- Closes a wheelchair's joystick box from below and is the part by which the box is mounted.
- Datum: the middle of the box's rim. x forward, y to the rider's right, z down.
- Box: 107 × 59 mm outside, corners 4.5. A 1 mm foam gasket on the rim should be squeezed to 0.7.
- Inside, a circuit board has its underside at z = -15.9 and lies on box bosses at x = 0.5 and 44.5, y = ±20. Two more bosses end at z = -15.9, at x = -44.5, y = ±19.5. All six take 2.9 mm tapping screws. The board has no other fixing.
- Mount: a steel plate at z = 13, with holes for four 2.9 mm tapping screws at x = -34 and -8, y = ±15, and a 16 mm hole round the cable.
- A 4.5 mm cable with a 10 mm plug leaves at (-20, 7.5).
- A horn on the board must be heard, near (24, 8).
- Rain and spray; 4,000 a year.

One set of screws can close the box and hold the board, if the lid reaches up to it. So this PC-ABS moulding has six pillars that rise 15.9 mm past the rim. Four press the board onto its bosses and two meet the box's rear bosses directly. Each pillar is hollow from below, which lets short screws sit at its far end. They pass its 4 mm floor, and four of them the 1.6 mm board too. There a 9.5 mm screw would bite only 3.9 mm into the box's boss, most of it point, and could strip it. So the screws are 13 mm long: they bite 7.4 mm, and the bosses' pilot holes are at least 11 mm deep. The heads close the holes there, and a spray test has to prove that.

The shell is 2.2 mm thick and starts at z = 0.7, which sets the gasket's squeeze. Its floor is flat at z = 13 as far as x = 12, to lie on the mount. From there it slopes up to the front.

Four blind bosses take the mount's screws, so these don't pierce the shell. The cable hole is 11 mm, to pass the plug, and is closed by a slit grommet. A 3 mm hole lets the horn out and has a vent membrane inside.

The part in build123d (millimetres):

```python
"""Control lid."""

import math
from build123d import *

SIDES = (-1, 1)
CUT = Mode.SUBTRACT
WALL = 2.2


def slope(angle):
    return math.tan(math.radians(angle))


PLUG_PASS_D = 11  # lets the M8 plug through
BOX_L = 107
BOX_W = 59
LID_H = 13
LID_KNEE = 12
BOX_SEAT = 17.5
LID_GAP = 0.7
BOX_REAR_SCREWS = [(-44.5, s * 19.5) for s in SIDES]
MOUNT_SCREWS = [(x, s * 15) for x in (-34, -8) for s in SIDES]
VENT_D = 3
PCB_T = 1.6
JOY_AT = 22.5
JOY_HOLES = [(x, y) for x in (-22, 22) for y in (-20, 20)]


def face_of(pieces, plane):
    """A face from arcs (start, middle, end) and points, joined by straight lines."""
    edges = []
    for this, then in zip(pieces, pieces[1:] + pieces[:1]):
        if len(this) == 3:
            edges.append(Edge.make_three_point_arc(*this))
        if (then[0] - this[-1]).length > 1e-5:
            edges.append(Edge.make_line(this[-1], then[0]))
    return plane * Face(Wire(edges))


def outline(corners, plane=Plane.XY):
    """A face through corners (x, y), or (x, y, radius) where the corner is rounded."""
    pieces = []
    for before, this, after in zip(corners[-1:] + corners[:-1], corners, corners[1:] + corners[:1]):
        at = Vector(*this[:2])
        if len(this) < 3 or not this[2]:
            pieces.append([at])
            continue
        a, b = ((Vector(*p[:2]) - at).normalized() for p in (before, after))
        half = math.radians(a.get_angle(b)) / 2
        run = this[2] / math.tan(half)
        pieces.append([at + a * run, at + (a + b).normalized() * (this[2] / math.sin(half) - this[2]), at + b * run])
    return face_of(pieces, plane)


def oblong(x0, x1, y0, y1, r=0):
    return [(x0, y0, r), (x1, y0, r), (x1, y1, r), (x0, y1, r)]


def prism(sketch, z0, z1, draft=0, mode=Mode.ADD, plane=Plane.XY):
    """Extrudes corners or a face from z0 to z1; with draft it narrows toward z1."""
    face = plane.offset(z0) * (outline(sketch) if isinstance(sketch, list) else sketch)
    if face.normal_at().dot(plane.z_dir) * (z1 - z0) < 0:
        face = -face
    extrude(face, abs(z1 - z0), taper=draft, mode=mode)


def post(d, z0, z1, spots=((0, 0),), draft=0, mode=Mode.ADD, plane=Plane.XY):
    """Round bosses or holes from z0 to z1; with draft they narrow toward z1."""
    height = abs(z1 - z0)
    with Locations(*[plane.location * Pos(*spot[:2], (z0 + z1) / 2) * Rot(180 * (z1 < z0), 0, 0) for spot in spots]):
        if draft:
            Cone(d / 2, d / 2 - height * slope(draft), height, mode=mode)
        else:
            Cylinder(d / 2, height, mode=mode)


BOSS_D, PILOT_D, PIN_DRAFT, WELL_D = 6.2, 2.45, 0.6, 6.4  # for a tapping screw 2.9
JOY_SCREWS = [(JOY_AT + x, y) for x, y in JOY_HOLES]
LID_SCREWS = JOY_SCREWS + BOX_REAR_SCREWS
BOX_CABLE = (-20, 7.5)
SOUND_HOLE = (24, 8)


def box_plan(inset):
    return oblong(inset - BOX_L / 2, BOX_L / 2 - inset, inset - BOX_W / 2, BOX_W / 2 - inset, 4.5 - inset)


LID_SLOPE = (LID_H - 2.6) / (BOX_L / 2 - LID_KNEE)


def lid_nose(inset):
    return Plane((LID_KNEE, 0, LID_H - 1.03 * inset), x_dir=(1, 0, -LID_SLOPE), z_dir=(LID_SLOPE, 0, 1))


def lid_body(inset):
    """The lid lies upside down: its z points to the floor."""
    with BuildPart() as body:
        prism(box_plan(inset), LID_GAP, LID_H - inset, 1)
        split(bisect_by=lid_nose(inset), keep=Keep.BOTTOM)
    return body.part


def lid_wells():
    with BuildPart() as wells:
        post(WELL_D + 0.5, LID_H, PCB_T + 4 - BOX_SEAT, LID_SCREWS, 0.8)
        post(PILOT_D, LID_H, LID_H - 9, MOUNT_SCREWS, PIN_DRAFT)
    return wells.part


with BuildPart() as bosses:
    post(WELL_D + 3.3, LID_H, PCB_T + 2 - BOX_SEAT, LID_SCREWS, 0.8)
    post(BOSS_D + 0.2, PCB_T + 2 - BOX_SEAT, PCB_T - BOX_SEAT, LID_SCREWS, 2)
    post(BOSS_D + 0.6, LID_H, LID_H - 11, MOUNT_SCREWS, 1)
    split(bisect_by=lid_nose(1), keep=Keep.BOTTOM)
    split(bisect_by=Plane.XY.offset(LID_H - 1), keep=Keep.BOTTOM)
with BuildPart() as lid:
    add(lid_body(0))
    add(lid_body(WALL), mode=CUT)
    add(bosses.part)
    add(lid_wells(), mode=CUT)
    post(3.3, PCB_T - BOX_SEAT, PCB_T + 4 - BOX_SEAT, LID_SCREWS, 1, CUT)  # for tapping screws 2.9 x 13
    post(PLUG_PASS_D, LID_H - WALL, LID_H, [BOX_CABLE], mode=CUT)
    post(VENT_D, 0, LID_H, [SOUND_HOLE], mode=CUT)

result = lid.part
```
